The stage of a wafer prober floats on air and must feel little drag: each newton shifts it by 1.6 µm. Its cables therefore ride on a separate trolley with its own rail. The stage tows this trolley sideways through a rod, and slides along the rod in the other direction.

Distances run along the rod from the trolley's outer face.

- The trolley holds the rod from 0 to 27 mm, with an M4 thread across its bore.
- An acetal guide on the stage, 30 mm long, slides with its middle between 131.5 and 401.5 mm. It runs dry.
- Both parts are bored to suit the rod, up to 12 mm.
- Tow force at the guide: 1.5 kg (estimate) x 7.7 m/s² = 12 N, with drag 15 N, either way.
- The trolley may lag by 5 mm while the stage accelerates.
- Gas springs stand beyond 525 mm.
- Clean indoor air, 18 to 28 °C; 150 rods a year.

This is a cantilever that also serves as a slideway, so stiffness sets its diameter and surface finish matters.

With the guide at its far end, the force acts 401.5 - 27 = 374.5 mm from the trolley. A steel rod of 9.525 mm then bends 15 x 374.5³/(3 x 193,000 x 404) = 3.4 mm, within the 5 mm allowed. An 8 mm rod would bend twice as far and fail. The stress at the trolley is 15 x 374.5/85 = 66 N/mm², so the rod springs back straight. How quickly it settles after a step has to be tested.

Ground 304 bar is bought to size. It slides smoothly in dry acetal and needs no coating that could wear off. The lathe only faces the ends and chamfers them by 0.5 mm, so that they enter the bores without scraping.

The length is 430 mm. The guide's outer end reaches 416.5 mm, which leaves 13.5 mm of rod beyond it.

The model, in FreeCAD:

```python
"""Cable rod."""

import FreeCAD as App
import Part
from FreeCAD import Vector

ROD_D = 9.525
ROD_L = 430

rod = Part.makeCylinder(ROD_D / 2, ROD_L)
ends = [e for e in rod.Edges if isinstance(e.Curve, Part.Circle)]
result = rod.makeChamfer(0.5, ends)

Part.show(result)
```
